- Closes an electronics case in a backpack, and carries the battery pack on its outside.
- Datum: pack's centre in plan, X along it, Z up from the lid's lower face. In the backpack the case stands on end, with X upward.
- Case: a rebate of 163 x 74 mm, 2.4 mm deep, corners 5 mm, centred at X = 13.5. M3 screws at X = -63/90, Y = -32/32.
- Pack: 92 x 60 x 22 mm, 185 g, long edges rounded to 8 mm. It warms in use and needs air beneath it.
- Its USB plug sits at Y = -10, halfway up the pack. The grip is 16 x 8 mm and runs from X = 46.5 to 65.5; behind it a relief 5.9 mm thick leads to the cable. It must not work loose.
- An elastic strap 25 mm wide crosses at X = 0 and holds the pack down.
- 50 a year.

The strap stops the pack lifting; the lid must stop it sliding, let air pass and keep the plug in. One PA12 print does all three, made flat with the cradle upward.

The plate is 162 x 73 x 2.4 mm: flush in its rebate, with 0.5 mm of play all round. Two ribs, 2 mm wide and 6 mm high, stand under the flat part of the pack and leave an air gap between them.

Four corner walls, 1.5 mm thick, hold the pack with 0.5 mm of play. Its rounding ends 6 + 8 = 14 mm above the lid, so the walls rise 16 mm to meet its straight sides. Between them the sides stay open for air, strap and plug.

A fork 2.5 mm thick stands 0.5 mm behind the plug's grip. Its 6.5 mm slot is open at the top, so pack and plug drop in together, and the plug can't back out.

The part in FreeCAD (millimetres):

```python
"""Lid. The brief's datum, the pack's centre, lies at X = 56, Y = 24 here; Z is the same."""

import FreeCAD as App
import Part
from FreeCAD import Vector

USB_D = 3.5
CASE_X, CASE_Y, CASE_DEEP = (-11, 150), (-12, 60), 38
WALL, CASE_CORNER, LID_THICK, LID_LIP, PLAY = 2, 4, 2.4, 1, 0.5
SCREW_CLEAR = 3.8
POST_INSET = 4
POSTS = [(x, y) for x in (CASE_X[0] + POST_INSET, CASE_X[1] - POST_INSET) for y in (CASE_Y[0] + POST_INSET, CASE_Y[1] - POST_INSET)]
SUPPLY_Y = 14
USB_GRIP = (28, 16, 8)
USB_RELIEF = 9
BATTERY, BATTERY_CORNER, BATTERY_X = (92, 60, 22), 8, 56
BATTERY_LIFT, BATTERY_RIB = 6, 2  # on two upright ribs, between which air rises past the lid
CRADLE_HIGH, CRADLE_WALL, CRADLE_LEGS = BATTERY_LIFT + BATTERY_CORNER + 2, 1.5, (14, 9)  # four corners that reach past the pack's round edges
KEEPER = (2.5, 13)  # a fork behind the pack's plug, which keeps it in
CASE_MID = sum(CASE_Y) / 2
LID_TOP = CASE_DEEP + LID_THICK
BATTERY_Z = LID_TOP + BATTERY_LIFT
BATTERY_PLUG_AT = (BATTERY_X + BATTERY[0] / 2 + 0.5, SUPPLY_Y, BATTERY_Z + BATTERY[2] / 2)


def upright_box(size_x, size_y, high, x, y, z, corner=0):
    """A box that stands centred on (x, y, z), with its upright edges rounded to corner."""
    box = Part.makeBox(size_x, size_y, high, Vector(x - size_x / 2, y - size_y / 2, z))
    if corner:
        box = box.makeFillet(corner, [e for e in box.Edges if e.BoundBox.ZLength > high / 2])
    return box


def case_plate(inset, thick):
    return upright_box(
        CASE_X[1] - CASE_X[0] + 2 * (WALL - inset),
        CASE_Y[1] - CASE_Y[0] + 2 * (WALL - inset),
        thick, sum(CASE_X) / 2, CASE_MID, 0, CASE_CORNER + WALL - inset,
    )


long, wide = BATTERY[0] + 2 * PLAY, BATTERY[1] + 2 * PLAY
plate = case_plate(LID_LIP + PLAY, LID_THICK)
plate = plate.makeChamfer(0.4, [e for e in plate.Edges if e.CenterOfMass.z < 0.01])

# cradle for the battery
cradle = upright_box(long + 2 * CRADLE_WALL, wide + 2 * CRADLE_WALL, CRADLE_HIGH, BATTERY_X, CASE_MID, LID_THICK, CRADLE_WALL + PLAY)
cradle = cradle.cut(upright_box(long, wide, CRADLE_HIGH, BATTERY_X, CASE_MID, LID_THICK))
inner_rim = [
    e for e in cradle.Edges
    if e.CenterOfMass.z > LID_THICK + CRADLE_HIGH - 0.01
    and abs(e.CenterOfMass.x - BATTERY_X) < long / 2 + 0.1
    and abs(e.CenterOfMass.y - CASE_MID) < wide / 2 + 0.1
]
cradle = cradle.makeChamfer(0.6, inner_rim)
cradle = cradle.cut(upright_box(long - 2 * CRADLE_LEGS[0], 2 * wide, CRADLE_HIGH, BATTERY_X, CASE_MID, LID_THICK))
cradle = cradle.cut(upright_box(2 * long, wide - 2 * CRADLE_LEGS[1], CRADLE_HIGH, BATTERY_X, CASE_MID, LID_THICK))

rib_y = BATTERY[1] / 2 - BATTERY_CORNER - BATTERY_RIB
ribs = [upright_box(long, BATTERY_RIB, BATTERY_LIFT, BATTERY_X, CASE_MID + y, LID_THICK) for y in (-rib_y, rib_y)]

port = BATTERY_PLUG_AT[2] - CASE_DEEP
keeper_x = BATTERY_PLUG_AT[0] + USB_GRIP[0] - USB_RELIEF + PLAY
keeper_top = port + USB_GRIP[2] / 2
half, slot = KEEPER[1] / 2, (USB_D + 3) / 2
sides = Part.makePolygon([
    Vector(keeper_x, SUPPLY_Y - slot, port),
    Vector(keeper_x, SUPPLY_Y - slot, keeper_top),
    Vector(keeper_x, SUPPLY_Y - half, keeper_top),
    Vector(keeper_x, SUPPLY_Y - half, LID_THICK),
    Vector(keeper_x, SUPPLY_Y + half, LID_THICK),
    Vector(keeper_x, SUPPLY_Y + half, keeper_top),
    Vector(keeper_x, SUPPLY_Y + slot, keeper_top),
    Vector(keeper_x, SUPPLY_Y + slot, port),
])
slot_end = Part.Arc(
    Vector(keeper_x, SUPPLY_Y + slot, port),
    Vector(keeper_x, SUPPLY_Y, port - slot),
    Vector(keeper_x, SUPPLY_Y - slot, port),
).toShape()
keeper = Part.Face(Part.Wire(sides.Edges + [slot_end])).extrude(Vector(KEEPER[0], 0, 0))

lid = plate.multiFuse([cradle, keeper] + ribs)
for x, y in POSTS:
    lid = lid.cut(Part.makeCylinder(SCREW_CLEAR / 2, LID_THICK + 2, Vector(x, y, -1)))

result = lid.removeSplitter()
Part.show(result)
```
